A saddle pushes a telescopic cover together as it moves forward. We need the piece that stands on the saddle's front face and does the pushing, one on each side.

Datum is the saddle's face, which has an M8 tapped hole, 16 mm deep, for each piece. A rubber bumper, 16 mm in diameter and 8 mm long, will be glued to your part's free end. With the saddle at its furthest point, 81 mm remain between its face and the cover's fixed end wall. Into that must go your part, three sliding walls of 3 mm and four such bumpers. Oil pipes stand 46 mm out from the face, and the first wall must not reach them. The push is tens of newtons, met at 125 mm/s. Coolant mist. 400 a year.

The length follows from the stack: 81 - 3 x 3 - 4 x 8 = 40 mm. With its bumper the rod holds the first wall 48 mm from the face, 2 mm clear of the pipes.

The body is 16 mm in diameter, the same as the bumper, so the glue has the whole end face. For tens of newtons that is far more than strength asks. An M8 stud 14 mm long is turned on the same piece and stays short of the hole's 16 mm; a relief at its root lets the shoulder seat flat.

I turn it from C45 bar and blacken it. Flats would need milling, so a 5 mm cross hole at mid length takes a tommy bar for tightening.

CAD program (build123d, mm):

```python
"""Push rod."""

from math import radians, tan
from typing import NamedTuple
from build123d import *

REAR = (-1, 0, 0)
LEAD_IN = 0.5
STROKE, HOME = 400, -40  # the working stroke and where it begins
OVERRUN = 12
BUFFER_STROKE = 12  # cover, guard and nut leave this much room past the buffers' touch
WORK_END = HOME + STROKE
FORWARD = WORK_END + OVERRUN
BASE_L = 1260
SADDLE_X = 80
SADDLE_L = 700
NOSE = 15  # the first cover box laps over it
NOSE_X = SADDLE_L + NOSE
WALL_T = 3
BUMPER_D = 16
BUMPER_L = 8
ROD_THREAD = 14
ROD_L = BASE_L - 3 * WALL_T - 4 * BUMPER_L - (SADDLE_X + NOSE_X + FORWARD + BUFFER_STROKE)
PITCH = {4: 0.7, 5: 0.8, 6: 1, 8: 1.25, 10: 1.5, 12: 1.75, 16: 2}


class Holes(NamedTuple):
    """Like holes that start at their points and run along way. A counterbore or spot face (head) reaches back from there by sink."""

    points: list
    way: tuple
    d: float
    depth: float
    kind: str = "drill"
    through: bool = False
    head: float = 0
    sink: float = 0
    fine: float = 0

    @property
    def pitch(self):
        return self.fine or PITCH[self.d]

    @property
    def drill_d(self):
        return round(self.d - (self.pitch if self.kind == "tap" else 0.2 * (self.kind == "ream")), 1)

    @property
    def drill_depth(self):
        return self.depth + (0 if self.through else 2.5 * self.pitch if self.kind == "tap" else 2 * (self.kind == "ream"))


ROD_HOLE = Holes([(BUMPER_D / 2, 0, ROD_L / 2)], REAR, 5, BUMPER_D, through=True)  # for a tommy bar


def outline(points, plane=Plane.XY):
    """A sketch through corners (u, v) or (u, v, radius)."""
    with BuildSketch(plane) as sketch:
        with BuildLine():
            Polyline([p[:2] for p in points], close=True)
        make_face()
        for p in points:
            if len(p) > 2 and p[2]:
                fillet(sketch.vertices().sort_by_distance((*p[:2], 0))[0], p[2])
    return sketch.sketch


def turned(points):
    """A solid turned about z from corners (radius, z)."""
    with BuildPart() as part:
        revolve(outline(points, Plane.XZ), Axis.Z)
    return part.part


def cut_holes(*sets):
    for h in sets:
        r, core = h.d / 2, h.drill_d / 2
        mouth = [(0, -h.sink), (h.head / 2, -h.sink), (h.head / 2, 0)] if h.head else [(0, 0)]
        mouth += [(r + LEAD_IN, 0), (r, LEAD_IN)] if h.kind == "ream" else [(r, 0)]
        end = [(r, h.depth), (core, h.depth), (core, h.drill_depth)] if h.kind == "tap" and not h.through else [(r, h.drill_depth)]
        tool = turned(mouth + end + [(0, h.drill_depth + (0 if h.through else core / tan(radians(59))))])
        with Locations(*[Plane(p, z_dir=h.way).location for p in h.points]):
            add(tool, mode=Mode.SUBTRACT)


def stud(d, length):
    """Corners of a turned stud below z = 0, with its chamfer and thread relief."""
    root, relief = d / 2 - 0.8 * PITCH[d], 2 * PITCH[d]
    return [(0, -length), (root, -length), (d / 2, d / 2 - root - length), (d / 2, -relief), (root, -relief), (root, 0)]


with BuildPart() as rod:
    add(turned(stud(8, ROD_THREAD) + [(BUMPER_D / 2, 0), (BUMPER_D / 2, ROD_L), (0, ROD_L)]))
    cut_holes(ROD_HOLE)

result = rod.part
```
